One of three parallel rods that carry the finger plate of a powered splint; this one runs over the middle finger. All sizes are in one upright plane. Datum: the rear end of the rod's socket, on its axis.

- Socket: 2.6 mm bore, 10.5 mm long, pointing level toward the fingertips.
- Finger plate: 0.8 mm steel. Its outer face begins 32 mm ahead and 14 mm below, and slopes down at 59°. The rod lies on that face and is joined to it. A strap crosses the plate from 13 mm along.

At a motor stall the rod's share is about 14 N, square to the plate, acting 40 mm from the socket's mouth. It must spring back every time. The rod can be brazed at the plate, but the socket allows no more heat than soft solder needs, about 230 °C. Sweat and food reach it. 150 a year.

The socket's bore leads to 2.5 mm wire. The load bends it with 14 N × 40 mm = 0.56 N m at the socket's mouth, about 365 MPa. Soft stainless steel would stay bent, so the wire is spring-temper 301, shaped cold. It can be soft-soldered in the socket and brazed at the plate, where the moment is less than half.

The rod leaves the socket level and keeps straight for 7 mm beyond it, so the bend does not start in the socket. It then turns down 63.5° at a centreline radius of 14 mm, which is gentle for hard wire. A second bend of 4.5° back, at the same radius, brings it parallel to the plate's 59°. About 11 mm of straight wire then lie on the plate for the joint. It ends 12.5 mm along the plate, just before the strap. The developed length is about 52 mm.

The part in build123d (millimetres):

```python
"""Middle rod."""

import math
from build123d import *

WRIST_HEIGHT = 51.4  # wrist axis above the tip of the thumb post
HAND_LINK, HAND_ANGLE = 73, 6  # wrist to knuckle
PLATE_T = 2
LEVER_T = 2
BAND_T = 2
THIN_T = 0.8
THIN_PAD_T = 1.5
FLANGE_T = 1.2
WASHER_T = 0.5
END_PLAY = 0.15
KNUCKLE_JOURNAL = PLATE_T + 2 * WASHER_T + END_PLAY
HAND_BREADTH = 84  # across the knuckles, between the pads; the palmar bar is cut to each wearer's
SKIN = KNUCKLE_JOURNAL - WASHER_T + FLANGE_T + THIN_PAD_T  # the face of the knuckle's pad, where the hand begins
FINGER_PITCH = HAND_BREADTH / 4
ARCH_R, RISE_R = 9.5, 7
JOGGLE_AT, JOGGLE_ANGLE = (16.3, 2), 75  # the band steps in from the lever to the index finger
JOGGLE_DEPTH = LEVER_T + WASHER_T + SKIN + FINGER_PITCH / 2 - ARCH_R
ARCH_AT, ARCH_ROWS = 8.4, [(0, -90, RISE_R), (ARCH_R - RISE_R, -27, ARCH_R), (2, 85, BAND_T), (3.2, -135, ARCH_R)]
RISE_W = 10.5
ROD_D = 2.5
SOCKET_D = 3.7
ROD_R, ROD_STARTS = 14, (96.5, 94, 93.5)  # over the index finger, between the fingers, over the middle finger
ROD_END = 12.5
MIDDLE_ROD_KNEE = 120
SADDLE_AT = (124.8, 19.2)
SADDLE_SLOPE = 59


def polar(radius, angle):
    return Vector(radius, 0).rotate(Axis.Z, angle)


def on(place, *point):
    """A point of a placed frame."""
    return (place * Pos(*point)).position


class Bend:
    """A bend that starts on the line through `at`, square to `heading`, and reaches `span` to each side. A positive angle folds up.
    `after` carries the blank beyond it to its folded place."""

    def __init__(self, t, at, heading, angle, radius, span, parent=None):
        self.t, self.heading, self.angle, self.radius, self.span = t, heading, angle, radius, span
        self.k = 0.38 if radius <= t else 0.43 if radius <= 3 * t else 0.5
        self.allowance = math.radians(abs(angle)) * (radius + self.k * t)
        self.frame = Pos(Vector(at)) * Rot(Z=heading)
        self.centre = t + radius if angle > 0 else -radius
        self.before = parent.after if parent else Location()
        turn = Pos(0, 0, self.centre) * Rot(Y=-angle) * Pos(-self.allowance, 0, -self.centre)
        self.after = self.before * self.frame * turn * self.frame.inverse()

    def past(self, along, left=0):
        """A point of the blank, measured from the end of the bend."""
        return on(self.frame, self.allowance + along, left)

    def zone(self, start=0.0, end=1.0):
        a, b = start * self.allowance, end * self.allowance
        return Face(Wire.make_polygon([on(self.frame, u, v * self.span) for u, v in ((a, -1), (b, -1), (b, 1), (a, 1))]))

    def ends_at(self, face):
        spots = [on(self.frame.inverse(), edge @ 0.5) for edge in face.edges()]
        return any(abs(p.X - self.allowance) < 1e-4 and abs(p.Y) < self.span for p in spots)

    def wedge(self, wire, middle):
        """The wire of the blank, carried straight through the curved sheet."""
        side, near, far = math.copysign(1, self.angle), self.radius / 3, self.radius + 2 * self.t
        rays = Pos(0, 0, self.centre) * Rot(Y=-self.angle * middle)

        def cast(p, reach):
            return on(rays, reach * math.tan(math.radians(abs(self.angle)) * (p.X / self.allowance - middle)), p.Y, -side * reach)

        walls, rims = [], ([], [])
        for edge in wire.edges():
            points = [on(self.frame.inverse(), edge @ (k / 16)) for k in range(17)]
            run = points[-1] - points[0]
            if edge.geom_type == GeomType.LINE and min(abs(run.X), abs(run.Y)) < 1e-6:
                pair = [Edge.make_line(cast(points[0], reach), cast(points[-1], reach)) for reach in (near, far)]
                walls.append(Face(Wire.make_polygon([pair[0] @ 0, pair[0] @ 1, pair[1] @ 1, pair[1] @ 0])))
            else:
                pair = [Edge.make_spline([cast(p, reach) for p in points], parameters=list(range(17))) for reach in (near, far)]
                walls.append(Face.make_surface_from_curves(*pair))
            for rim, curve in zip(rims, pair):
                rim.append(curve)
        return Solid(Shell(walls + [Face(Wire(rim)) for rim in rims])).fix()

    def wrap(self, blank):
        """The part of the blank that lies in the bend, curved."""
        solids, count = [], math.ceil(abs(self.angle) / 100)
        for k in range(count):
            axis = Plane((0, -self.span - 1, self.centre), x_dir=(0, 0, math.copysign(1, self.angle)), z_dir=(0, 1, 0)).rotated((0, -self.angle * (k + 0.5) / count, 0))
            tube = Solid.make_cylinder(self.radius + self.t, 2 * self.span + 2, axis) - Solid.make_cylinder(self.radius, 2 * self.span + 2, axis)
            for face in (blank & self.zone(k / count, (k + 1) / count)).faces():
                solids += (tube & self.wedge(face.outer_wire(), (k + 0.5) / count)).solids()
        return [self.before * self.frame * solid for solid in solids]


def arm(t, at, heading, rows, span, parent=None, lining=0):
    """Parallel bends, one after the other. A lining of that thickness follows them on the skin side."""
    bends, start = [], Vector(at)
    for straight, angle, radius in rows:
        parent = Bend(t, start + polar(straight, heading), heading, angle, radius + math.copysign(lining, angle), span, parent)
        bends.append(parent)
        start = parent.past(0)
    return bends


def side(y):
    """The frame of a flat piece on the thumb side, about the wrist axis, with its skin side at y."""
    return Pos(0, y, WRIST_HEIGHT) * Rot(X=90)


KNUCKLE = polar(HAND_LINK, HAND_ANGLE)
WRIST_LEVER = side(-WASHER_T)
FINGER_LEVER = WRIST_LEVER * Pos(KNUCKLE)
BAND = FINGER_LEVER * Pos(Z=LEVER_T)
SADDLE = Pos(SADDLE_AT[0], 0, WRIST_HEIGHT + SADDLE_AT[1]) * Rot(Y=SADDLE_SLOPE)
JOGGLE_WEB = (JOGGLE_DEPTH - 3 * BAND_T * (1 - math.cos(math.radians(JOGGLE_ANGLE)))) / math.sin(math.radians(JOGGLE_ANGLE))
JOGGLE = arm(BAND_T, JOGGLE_AT, 0, [(0, -JOGGLE_ANGLE, BAND_T), (JOGGLE_WEB, JOGGLE_ANGLE, BAND_T)], 8)
RISE_X = JOGGLE[1].past(0.6).X
ARCH = arm(BAND_T, (RISE_X + RISE_W / 2, ARCH_AT), 90, ARCH_ROWS, 10, JOGGLE[1])


def ridge(bend, height):
    """A point of the product straight above or below the axis of one of the band's bends."""
    return on(BAND * bend.before * bend.frame, 0, 0, bend.centre) + Vector(0, 0, height)


ROD_SEATS = [ridge(bend, bend.radius + BAND_T + SOCKET_D / 2 if bend.angle < 0 else SOCKET_D / 2 - bend.radius) for bend in ARCH[1:]]


def rod_run(k, height, end):
    """Corners (point, radius) of a rod that leaves its seat level and comes to lie along the saddle, its middle at that height."""
    seat = ROD_SEATS[k]
    foot = on(SADDLE, end, seat.Y, height)
    knee = Vector(foot.X - (seat.Z - foot.Z) / math.tan(math.radians(SADDLE_SLOPE)), seat.Y, seat.Z)
    return [(Vector(ROD_STARTS[k], seat.Y, seat.Z), 0), (knee, ROD_R), (foot, 0)]


ON_SADDLE = THIN_T + ROD_D / 2
middle_start, _, middle_foot = rod_run(2, ON_SADDLE, ROD_END)
MIDDLE_ROD = [middle_start, (Vector(MIDDLE_ROD_KNEE, ROD_SEATS[2].Y, ROD_SEATS[2].Z), ROD_R), (on(SADDLE, 1, ROD_SEATS[2].Y, ON_SADDLE), ROD_R), middle_foot]
corners = MIDDLE_ROD

with BuildPart() as wire:
    with BuildLine() as path:
        FilletPolyline([point - corners[0][0] for point, _ in corners], radius=[r for _, r in corners[1:-1]])
    with BuildSketch(Plane.YZ):
        Circle(ROD_D / 2)
    sweep(path=path.wire())

result = wire.part
```
